This post winds the string of a guitar tuner. Heights run from the headstock's back, positive towards the string.

- String: up to 1.5 mm thick, pulling 150 N; it enters at +20 mm or higher. Coils must grip one another.
- Bushing: 6.1 mm bore, supporting the post up to +13.8 mm on the thinnest headstock. On the thickest, its washer ends at +16.8 mm and its head stands above that.
- Housing: 5 mm bearing bore from -3.2 to +2 mm, with a 0.2 mm lead-in at the front. End play 0.15 mm at most.
- Worm wheel: 3.2 mm long bore, 4.5 mm across with flats 3.5 mm apart, fitted from the back; its back face lies at -6.5 mm. An M2.5 x 5 screw clamps it; it must not pinch the housing.
- Torque to the wheel: 0.45 N m.
- Sweat. 300,000 a year.

A slim round part with a torque of 0.45 N m suits free-cutting steel bar, turned, then milled and drilled, and nickel plated against sweat.

The shank is 6 mm, to run in the bushing. On the thinnest headstock the string acts 10 mm above the support: 1,500 N mm on a 21 mm³ section is 71 MPa, which steel bears easily.

The waist narrows to 4.4 mm between +20.3 and +27.4 mm, and its curve pushes the coils together. The 2 mm string hole crosses its middle and is countersunk on both sides, so no sharp edge cuts the string.

One shoulder bears on the housing at +2 mm; the wheel seats on another at -3.3 mm. That leaves 0.1 mm of end play however tight the screw is. The post ends 0.2 mm inside the wheel's back, so the screw clamps the wheel. A tapered nose finds the wheel's bore at any angle.

The model, in CadQuery:

```python
"""String post."""

import cadquery as cq
from math import radians, sqrt, tan

WHEEL_W = 4
PLAY, FLATS_PLAY = 0.03, 0.02  # the post's nickel takes up 0.01 of each
DRIVE_D = 4.5
DRIVE_FLATS = 3.5
NOSE_D = 3.1  # narrower than the flats, so that the post finds the wheel's bore at any angle
NOSE_L = (DRIVE_D - PLAY - NOSE_D) / 2
SCREW_D, SCREW_PITCH = 2.5, 0.45
TAP_DEPTH, DRILL_DEPTH, TAP_MOUTH_D = 6, 7.5, 2.7
TAP_DRILL_D = SCREW_D - SCREW_PITCH
WORM_Y = -4.5
COLLAR_FLOOR = 2
JOURNAL_D = 5
WHEEL_RECESS = 0.8
WHEEL_BACK, WHEEL_SEAT = WORM_Y - WHEEL_W / 2, WORM_Y + WHEEL_W / 2 - WHEEL_RECESS
POST_D, WAIST_D = 6, 4.4
WAIST_FROM, WAIST_TO, RIM_TO, POST_TIP = 20.3, 27.4, 28.3, 29.5
STRING_HOLE_D, STRING_HOLE_MOUTH = 2, 3
CLAMP_GAP = 0.2  # the post ends short of the wheel's back, so that the screw clamps the wheel
POST_END = WHEEL_BACK + CLAMP_GAP
RELIEF_L, RELIEF_DEPTH, SHOULDER_R = 0.6, 0.15, 0.2
WAIST_AT = (WAIST_FROM + WAIST_TO) / 2


def slope(angle):
    return tan(radians(angle))


def tapped_hole():
    """An M2.5 hole from z = 0 upward, with its countersink and drill point."""
    r, core = SCREW_D / 2, TAP_DRILL_D / 2
    return (
        cq.Workplane("XZ")
        .polyline([(0, 0), (TAP_MOUTH_D / 2, 0), (r, TAP_MOUTH_D / 2 - r), (r, TAP_DEPTH), (core, TAP_DEPTH),
                   (core, DRILL_DEPTH), (0, DRILL_DEPTH + core / slope(59))])
        .close()
        .revolve(360, (0, 0), (0, 1))
    )


def post_drive_end():
    """(r, z) from the wheel's end to the shank: nose, wheel seat with its relief, and journal."""
    seat, journal = (DRIVE_D - PLAY) / 2, (JOURNAL_D - PLAY) / 2
    return [(NOSE_D / 2, POST_END), (seat, POST_END + NOSE_L), (seat, WHEEL_SEAT - RELIEF_L),
            (seat - RELIEF_DEPTH, WHEEL_SEAT - RELIEF_L / 2), (seat - RELIEF_DEPTH, WHEEL_SEAT),
            (journal, WHEEL_SEAT), (journal, COLLAR_FLOOR), (POST_D / 2, COLLAR_FLOOR)]


r = POST_D / 2
dome_h = POST_TIP - RIM_TO
dome_r = (r**2 + dome_h**2) / (2 * dome_h)
post = (
    cq.Workplane("XZ")
    .polyline([(0, POST_END), *post_drive_end(), (r, WAIST_FROM)])
    .threePointArc((WAIST_D / 2, WAIST_AT), (r, WAIST_TO))
    .lineTo(r, RIM_TO)
    .threePointArc((r / 2, POST_TIP - dome_r + sqrt(dome_r**2 - (r / 2) ** 2)), (0, POST_TIP))
    .close()
    .revolve(360, (0, 0), (0, 1))
)
post = (
    post.edges("%CIRCLE")
    .filter(lambda e: abs(e.Center().z - COLLAR_FLOOR) < 0.01 and e.radius() < JOURNAL_D / 2)
    .fillet(SHOULDER_R)
)

# Flats for the wheel, and the hole for its screw
flats = (
    cq.Workplane("XY", origin=(0, 0, WHEEL_SEAT))
    .rarray(1, DRIVE_FLATS - FLATS_PLAY + POST_D, 1, 2)
    .rect(POST_D, POST_D)
    .extrude(-WHEEL_W)
)
post = post.cut(flats).cut(tapped_hole().translate((0, 0, POST_END)))

# String hole, countersunk from both sides
hole_r, mouth_r = STRING_HOLE_D / 2, STRING_HOLE_MOUTH / 2
mouth_y = WAIST_D / 2
sink_y = mouth_y - (mouth_r - hole_r)
string_hole = (
    cq.Workplane("XY", origin=(0, 0, WAIST_AT))
    .polyline([(0, -POST_D), (mouth_r, -POST_D), (mouth_r, -mouth_y), (hole_r, -sink_y),
               (hole_r, sink_y), (mouth_r, mouth_y), (mouth_r, POST_D), (0, POST_D)])
    .close()
    .revolve(360, (0, 0), (0, 1))
)

result = post.cut(string_hole)
```
